On a tracked underwater vehicle, the low tail hides the hoses of the two travel motors. A fitter reaches them through an opening in the deck, and this piece covers it. The datum is the opening's centre; x is across and y is aft.

- Deck: 5 mm steel, flat, 492 mm wide here. The opening is 380 × 190 mm with 20 mm corners.
- M5 threads in the deck at x = ±210, y = ±90.
- A wall rises from the deck at y = −145; the deck ends at y = 140.
- The tail passes under a reel as the vehicle tips over a sill, so the cover must stay low.
- The hull floods on purpose, so no seal is needed.
- Load: a boot or a dropped tool.
- 60 a year.

Nothing has to be kept out but stones and boots, so a flat plate without gasket or folds is enough. It adds only its 3 mm and the screw heads to the tail's height.

I make it 450 × 240 mm. It overlaps the opening by 35 mm at the sides and 25 mm in front and behind, and stays 25 mm clear of the wall. The four 5.5 mm holes then lie 15 mm from the side edges and 30 mm from the others, with deck under each.

S235 at 3 mm weighs about 2.5 kg and rests on the deck all round, so it bears a boot. The corners are rounded to 10 mm for hands and for the powder coat. It is laser cut in one operation.

The model, in CadQuery:

```python
"""Rear top."""

import cadquery as cq

CLEARANCE = {3: 3.4, 4: 4.5, 5: 5.5, 6: 6.6, 8: 9, 10: 11, 12: 13.5, 16: 17.5}
BODY_T = 3
REAR_TOP_W = 450
REAR_TOP_L = 240

result = (
    cq.Workplane("XY")
    .rect(REAR_TOP_W, REAR_TOP_L)
    .extrude(BODY_T)
    .edges("|Z")
    .fillet(10)
    .faces(">Z")
    .workplane(origin=(0, 0, BODY_T))
    .rarray(REAR_TOP_W - 30, REAR_TOP_L - 60, 2, 2)
    .hole(CLEARANCE[5])
)
```
